In a robot gripper, a steel worm swings the right-hand finger link through this toothed part. The pivot, a 4 mm pin, is the datum, and the worm's axis runs parallel to y at x = -35 mm. The worm is right-handed, single-start, module 1, with a 14 mm pitch diameter. The link points along +y when upright, and swings from 8.5 degrees toward the worm to 38 degrees away. It drives from a second 4 mm pin at (2, 13) with the link upright, and has a 6.1 mm slot for this part. A tooth must then point straight at the worm. Torque is 1.7 N m in use and 3.4 at stall, without regular greasing. There is one in each gripper, so 1,000 a year.

The pitch radius is 35 - 7 = 28 mm, or 56 teeth on a full circle. The link swings only 46.5 degrees, so a sector is enough. Its toothed arc spans about 84 degrees and is set two teeth round from the link. That leaves more than two teeth in reserve at both ends of the swing.

Phosphor bronze runs well on steel with little grease. The outline is milled from plate, both holes are reamed, and the teeth are hobbed at the worm's 4.1 degree angle, with gaps 0.1 mm wider than nominal for backlash.

At 6 mm thick it has 0.1 mm of play in the link's slot. At stall a tooth carries 3.4 / 0.028 = 121 N, about 50 MPa in bending at its root.

The second hole lies 13.2 mm from the pivot, where the pin passes on 3.4 / 0.0132 = 258 N, or 11 MPa on the bronze. Both holes have 0.02 mm of clearance, so the pins slide in.

The model, in build123d:

```python
"""Right worm wheel sector. The middle of its toothed arc lies on -x here, so it is drawn two teeth, or 12.9 degrees, clockwise from where it sits in the upright link."""

import math
from collections import namedtuple
from build123d import *

SLIP = 0.02
PITCH = {2: 0.4, 2.5: 0.45, 3: 0.5, 4: 0.7, 5: 0.8, 6: 1, 8: 1, 12: 1, 16: 1, 20: 1}
PIN_D = 4
DRIVE_PIN = (2, 13)
MODULE, SECTOR_TEETH, SECTOR_T, SECTOR_SPAN, BACKLASH = 1, 56, 6, 12, 0.1  # span in teeth
WORM_PITCH_D = 14
DOWN = (Align.CENTER, Align.CENTER, Align.MAX)
Holes = namedtuple("Holes", "places d depth kind sink counter", defaults=("drill", 0, None))  # each place's z points out of the metal


def tap_drill(h):
    """Diameter and depth of the hole that is drilled for a thread."""
    return h.d - PITCH[h.d], h.depth + 3 * PITCH[h.d]


def drill(*patterns):
    """Cuts patterns of holes into the part that is being built."""
    for h in patterns:
        with Locations(*h.places):
            with Locations((0, 0, 0.01)):
                Cylinder(h.d / 2, h.depth + 0.01, align=DOWN, mode=Mode.SUBTRACT)
            if h.kind == "tap":
                Cylinder(tap_drill(h)[0] / 2, tap_drill(h)[1], align=DOWN, mode=Mode.SUBTRACT)
            if h.sink:
                with Locations((0, 0, 0.1)):
                    Cone(0, h.sink / 2 + 0.1, h.sink / 2 + 0.1, align=DOWN, mode=Mode.SUBTRACT)
            if h.counter:
                Cylinder(h.counter[0] / 2, h.counter[1], align=DOWN, mode=Mode.SUBTRACT)


WORM_LEAD, FLANK = math.pi * MODULE, math.radians(20)
HELIX_ANGLE = math.degrees(math.atan(MODULE / WORM_PITCH_D))
SECTOR_R, TOOTH_ANGLE = MODULE * SECTOR_TEETH / 2, 360 / SECTOR_TEETH
SECTOR_CLOCK = {"Right": 2 * TOOTH_ANGLE, "Left": 2.5 * TOOTH_ANGLE}  # the two sides of the worm's thread lie half a tooth apart


def sector_pin(side):
    return tuple(Vector(DRIVE_PIN).rotate(Axis.Z, -SECTOR_CLOCK[side]))[:2]


def sector_outline(side):
    tip, half = SECTOR_R + MODULE, math.radians((SECTOR_SPAN + 1) * TOOTH_ANGLE / 2)
    corners = [(-tip * math.cos(half), way * tip * math.sin(half)) for way in (1, -1)]
    x, y = sector_pin(side)
    with BuildSketch() as outline:
        with BuildLine():
            ThreePointArc(corners[0], (-tip, 0), corners[1])
            Polyline(corners[1], (PIN_D, -PIN_D - 1), (x + PIN_D + 2, y + PIN_D), corners[0])
        make_face()
        fillet(outline.vertices().sort_by(Axis.X)[-2:], PIN_D)
    return outline.sketch


def sector_holes(side):
    return [Holes([Pos(0, 0, SECTOR_T / 2), Pos(*sector_pin(side), SECTOR_T / 2)], PIN_D + SLIP, SECTOR_T + 1, "ream")]


def tooth_gap():
    """One involute gap, on +x."""
    base = SECTOR_R * math.cos(FLANK)
    involute = lambda r: math.tan(math.acos(base / r)) - math.acos(base / r)
    half = lambda r: (WORM_LEAD / 2 + BACKLASH) / (2 * SECTOR_R) + involute(r) - involute(SECTOR_R)
    flanks = [[(r * math.cos(half(r)), way * r * math.sin(half(r))) for r in (SECTOR_R - 1.25 * MODULE, SECTOR_R, SECTOR_R + 1.2 * MODULE)] for way in (1, -1)]
    with BuildSketch() as gap:
        with BuildLine():
            for flank in flanks:
                ThreePointArc(*flank)
            for end in (0, -1):
                Line(flanks[0][end], flanks[1][end])
        make_face()
    return gap.sketch.face()


side = "Right"

twist = math.degrees(SECTOR_T / 2 * math.tan(math.radians(HELIX_ANGLE)) / SECTOR_R)
with BuildPart() as gap:
    loft([Pos(0, 0, way * SECTOR_T) * Rot(0, 0, 2 * way * twist) * tooth_gap() for way in (-1, 1)])
with BuildPart() as sector:
    extrude(sector_outline(side), SECTOR_T / 2, both=True)
    with Locations(*[Rot(0, 0, 180 + (k + 0.5) * TOOTH_ANGLE) for k in range(-SECTOR_SPAN // 2 - 1, SECTOR_SPAN // 2 + 1)]):
        add(gap.part, mode=Mode.SUBTRACT)
    drill(*sector_holes(side))

result = sector.part
```
